Holds the rear ends of a belt conveyor's rollers. Datum: floor under robot centre, x forward, y left. 300 a year, indoors.

Roller shoulders end at x -286, axes z 624:
- y -288: M12 axle, flats 10 apart, horizontal
- y -144, 0, 144: 12 mm stubs, flat 5 above axis
- y 288: 12 mm stub, retracts 30 inward

Belt tension draws the end rollers together, 730 N here; the tote adds 150 N.

Screwed to the upright face:
- stays: M4, y ±51, ±69, z 625
- jack lug: M5, y 240, z 585, 615
- driver: M4, y -127, -23, z 600
- leads: in grommets for 16 mm holes, y ±258.5, z 588

Below, z 570.5:
- rails: M5, x -302, y ±248, ±272
- guard: M4, x -302, y 0, ±180
- housing: M4, x -328, y 0, ±200; inside face x -354

Above, z 638.5:
- guides: M4, x -302, -326, y ±270
- caps: M4, (-302, ±301)
- photo-eyes: M3, x -348.5, y ±251, ±263; their 3.5 mm leads pass down at y ±215

The neighbours sit on three faces, upright, below and above, so the frame is a channel that opens to the rear. I fold it from 2.5 mm DC01, 626 mm long, with a web 68 mm high.

The web carries the rollers. At 730 N the M12 axle, 10 mm high between its flats, presses on it with 730 / (10 x 2.5) = 29 MPa; the jack lug holds the roller at the other end. The three fixed rollers get D-shaped holes, which stop their axles turning while the screws are tightened. The drum axle's hole has two flats for the motor's torque. The tail roller has a slot that lets it back 30 mm for a belt change.

The lower flange is 52 mm wide. The upper one is 67.5 mm and ends 0.5 mm from the housing, so it backs the housing's edge when someone pushes on it. Both are cut at 45° at the corners.

The sheet is too thin for good threads, so clinch nuts take the screws of the rails, guard, housing, guides, caps and driver.

The part in CadQuery (millimetres):

```python
"""Rear frame: the front frame mirrored. Its four holes for corner sensors stay empty, as only the front has those."""

import math
import cadquery as cq

BOTH = (1, -1)
CLEAR = {3: 3.4, 4: 4.5, 5: 5.5, 6: 6.6, 8: 9}  # clearance holes, ISO 273 medium
CLINCH = {4: (7.9, 2, 5.4), 5: (8.7, 2, 6.4), 6: (11, 4, 8.7)}  # self-clinching nuts: body, its height, hole in the sheet
SKIN_T = 1.5
HOUSING_T = 2
DECK_T = 2.5
POST_Y = 258.5
PORT_D = 16
DECK_Z, DECK_TOP = 568, 640
DECK_HALF_X, DECK_HALF_Y, DECK_CORNER = 356, 316, 43
WEB_X = 286
GUIDE_X = 341
DECK_BEND_R = 2
RAIL_SCREWS = [(302, 248), (302, 272)]
FLANGE_Z = DECK_Z + DECK_T
HOUSING_SCREWS = [(328, y) for y in (-200, 0, 200)]
GUIDE_SCREWS = [(x, b * 270) for x in (302, 326) for b in BOTH]
CAP_SCREW = (302, 301)
CORNER_SENSOR, CORNER_SENSOR_PITCH = (319, 295), 22
EYE_X = 348.5
EYE_Y = 257
EYE_PITCH = 12
EYE_LEAD_Y = 215
ROLLER_PITCH = 144
ROLLER_Z = 624
DRUM_Y, *IDLER_YS = [k * ROLLER_PITCH for k in range(-2, 3)]
TAIL_Y = IDLER_YS[-1]  # at both end rollers the belt runs 2.6 from the rail's edge, too close for a finger
GUARD_SCREWS = [(RAIL_SCREWS[0][0], y) for y in (-180, 0, 180)]
STAY_Y = 60
STAY_SCREWS = [(e * 9, 625) for e in BOTH]
STUB_D = 12
STUB_FLAT = 5
STUB_PLAY = 0.15
DRUM_THREAD = 12
DRUM_FLATS = 10
SLACK_OFF = 30
TAKE_LUG_Y = 240
TAKE_LUG_SCREWS = (-9, -39)
DECK_CASE_Y, DECK_CASE_Z, DECK_CASE_SPAN, DECK_PORT_Z = -75, 600, 104, 588


def circle_of(d, count, start=0):
    return [(d / 2 * math.cos(a), d / 2 * math.sin(a)) for a in (math.radians(start + 360 * k / count) for k in range(count))]


CORNER_SCREWS = [(CORNER_SENSOR[0] + u, b * (CORNER_SENSOR[1] + v)) for b in BOTH for u, v in circle_of(CORNER_SENSOR_PITCH, 2, -45)]
EYE_SCREWS = [(EYE_X, b * EYE_Y + e * EYE_PITCH / 2) for b in BOTH for e in BOTH]
CAP_SCREWS = [(CAP_SCREW[0], s * CAP_SCREW[1]) for s in BOTH]
CASE_NUTS = [(DECK_CASE_Y + e * DECK_CASE_SPAN / 2, DECK_CASE_Z) for e in BOTH]
RAIL_NUTS = [(x, s * y) for x, y in RAIL_SCREWS for s in BOTH]
DIAGONAL = DECK_HALF_X + DECK_HALF_Y - DECK_CORNER  # x + y on the corner faces


def top_flange():
    return cq.Workplane("XY", origin=(0, 0, DECK_TOP - SKIN_T - DECK_T))


def bottom_flange():
    return cq.Workplane("XY", origin=(0, 0, FLANGE_Z))


def web():
    return cq.Workplane("YZ", origin=(WEB_X, 0, 0))


def holes(plane, points, d):
    """Round holes through the sheet."""
    return plane.pushPoints(points).circle(d / 2).extrude(DECK_T)


def make_front_frame():
    top, end, reach, inner = DECK_TOP - SKIN_T, DECK_HALF_Y - 3, DECK_HALF_X - HOUSING_T - 0.5, DIAGONAL - 4  # its top flange backs the housing's free edge
    lip = GUIDE_X - 3
    frame = (
        cq.Workplane("XZ", origin=(0, end, 0))
        .polyline([
            (reach, top), (WEB_X, top), (WEB_X, FLANGE_Z), (lip, FLANGE_Z),
            (lip, FLANGE_Z + DECK_T), (WEB_X + DECK_T, FLANGE_Z + DECK_T),
            (WEB_X + DECK_T, top - DECK_T), (reach, top - DECK_T),
        ])
        .close()
        .extrude(2 * end)
    )
    frame = frame.edges("|Y").filter(lambda e: abs(e.Center().x - WEB_X - DECK_T) < 0.01).fillet(DECK_BEND_R)
    frame = frame.edges("|Y").filter(lambda e: abs(e.Center().x - WEB_X) < 0.01).fillet(DECK_BEND_R + DECK_T)
    frame = frame.intersect(
        cq.Workplane("XY", origin=(0, 0, DECK_Z))
        .polyline([
            (WEB_X, end), (inner - end, end), (reach, inner - reach),
            (reach, reach - inner), (inner - end, -end), (WEB_X, -end),
        ])
        .close()
        .extrude(DECK_TOP - DECK_Z)
    )

    frame = frame.cut(
        top_flange().pushPoints([(reach, s * EYE_LEAD_Y) for s in BOTH]).rect(30, 22).extrude(DECK_T).edges("|Z").fillet(5)
    )
    # room for a socket on the drum motor's nut
    frame = frame.cut(
        top_flange().center(reach, DRUM_Y).rect(2 * (reach - WEB_X - 8), 12).extrude(DECK_T).edges("|Z").fillet(3)
    )

    # the drum motor's axle with its flats
    frame = frame.cut(
        web().center(DRUM_Y, ROLLER_Z).circle(DRUM_THREAD / 2 + 0.15).extrude(DECK_T)
        .intersect(web().center(DRUM_Y, ROLLER_Z).rect(2 * DRUM_THREAD, DRUM_FLATS + 0.25).extrude(DECK_T))
    )
    # slackened right off, the belt's bead lifts out of its grooves
    stub_hole = STUB_D + 2 * STUB_PLAY
    frame = frame.cut(
        web().center(TAIL_Y - SLACK_OFF / 2, ROLLER_Z).slot2D(SLACK_OFF + stub_hole, stub_hole).extrude(DECK_T)
    )
    # D-holes, which hold the axles while their screws turn
    flat_z = ROLLER_Z + STUB_FLAT + STUB_PLAY
    frame = frame.cut(
        holes(web(), [(y, ROLLER_Z) for y in IDLER_YS[:-1]], stub_hole)
        .cut(web().pushPoints([(y, flat_z + STUB_FLAT / 2) for y in IDLER_YS[:-1]]).rect(STUB_D, STUB_FLAT).extrude(DECK_T))
    )
    frame = frame.cut(holes(web(), [(s * POST_Y, DECK_PORT_Z) for s in BOTH], PORT_D))
    frame = frame.cut(
        web().pushPoints([(72, DECK_CASE_Z), (DRUM_Y + 84, DECK_CASE_Z), (176, DECK_CASE_Z)]).slot2D(64, 26).extrude(DECK_T)
    )

    frame = frame.cut(holes(web(), [(TAKE_LUG_Y, ROLLER_Z + z) for z in TAKE_LUG_SCREWS], CLEAR[5]))
    frame = frame.cut(holes(web(), [(s * STAY_Y + y, z) for s in BOTH for y, z in STAY_SCREWS], CLEAR[4]))
    frame = frame.cut(holes(web(), CASE_NUTS, CLINCH[4][2]))
    frame = frame.cut(holes(top_flange(), GUIDE_SCREWS + CAP_SCREWS, CLINCH[4][2]))
    frame = frame.cut(holes(bottom_flange(), HOUSING_SCREWS + GUARD_SCREWS, CLINCH[4][2]))
    frame = frame.cut(holes(bottom_flange(), RAIL_NUTS, CLINCH[5][2]))
    frame = frame.cut(holes(top_flange(), EYE_SCREWS, CLEAR[3]))
    frame = frame.cut(holes(bottom_flange(), CORNER_SCREWS, CLEAR[3]))
    return frame


result = make_front_frame().mirror("YZ")
```
